Each magazine column is propped at its foot by a box, and this piece closes the box's front and top. Measure from the foot plate's top face and the column's front face.

Two side plates, 5 mm thick, stand with their outer faces 100 mm apart. Their front edge is upright, 260 mm before the column and 127 mm high. From there the top edge rises straight to 303 mm at the column. The corner between the two edges is rounded by 6 mm. The foot plate, sides and column are mild steel, welded together.

A full column leans toward the box with 2.8 kN m, which can put 11 kN on the box's front. Indoors, with coolant mist. We need 100 a year.

Front and top could be two plates, but one bent plate saves the weld across the corner. At 100 a year, laser cutting and one bend need no tooling. S235 welds readily to the rest of the foot.

The plate is 5 mm thick and 100 wide, flush with the sides' outer faces. If the upright front took the whole 11 kN, it would bear 11,000/(100 × 5) = 22 MPa.

The slope is atan(176/260) = 34.1° from level, so the plate bends by 55.9°. Its inside radius of 6 follows the sides' rounded corner. The front is straight for 124.5 mm before the bend, and the roof for 307.5 after it. The roof's square-cut end stops 2.7 mm short of the column at its lower edge and 5.5 at its upper one, so it needs no fitting there. Weld must fill this gap, or coolant runs down the column into the box; the whole foot is then painted against the mist.

The part in CadQuery (millimetres):

```python
"""Gusset roof. Drawn with its front lying flat: x runs up from the foot plate's top face, and z toward the column, whose front face is at z = 265."""

import math
import cadquery as cq

COLUMN_R = 2100
COLUMN_W = 100


def polar(r, angle, about=(0, 0)):
    return about[0] + r * math.cos(math.radians(angle)), about[1] + r * math.sin(math.radians(angle))


HALF = COLUMN_W / 2
GUSSET = [(1840, 0), (COLUMN_R, 0), (COLUMN_R, 303), (1840, 127)]
GUSSET_T = 5
GUSSET_SLOPE = math.degrees(math.atan2(GUSSET[2][1] - GUSSET[3][1], GUSSET[2][0] - GUSSET[3][0]))

front = 124.5
straight = 307.5
angle = 90 - GUSSET_SLOPE
radius = 6
centre = (front, GUSSET_T + radius)
outer = polar(GUSSET_T + radius, angle - 90, centre)
inner = polar(radius, angle - 90, centre)

result = (
    cq.Workplane("XZ")
    .moveTo(0, 0)
    .lineTo(front, 0)
    .threePointArc(polar(GUSSET_T + radius, angle / 2 - 90, centre), outer)
    .lineTo(*polar(straight, angle, outer))
    .lineTo(*polar(straight, angle, inner))
    .lineTo(*inner)
    .threePointArc(polar(radius, angle / 2 - 90, centre), (front, GUSSET_T))
    .lineTo(0, GUSSET_T)
    .close()
    .extrude(HALF, both=True)
)
```
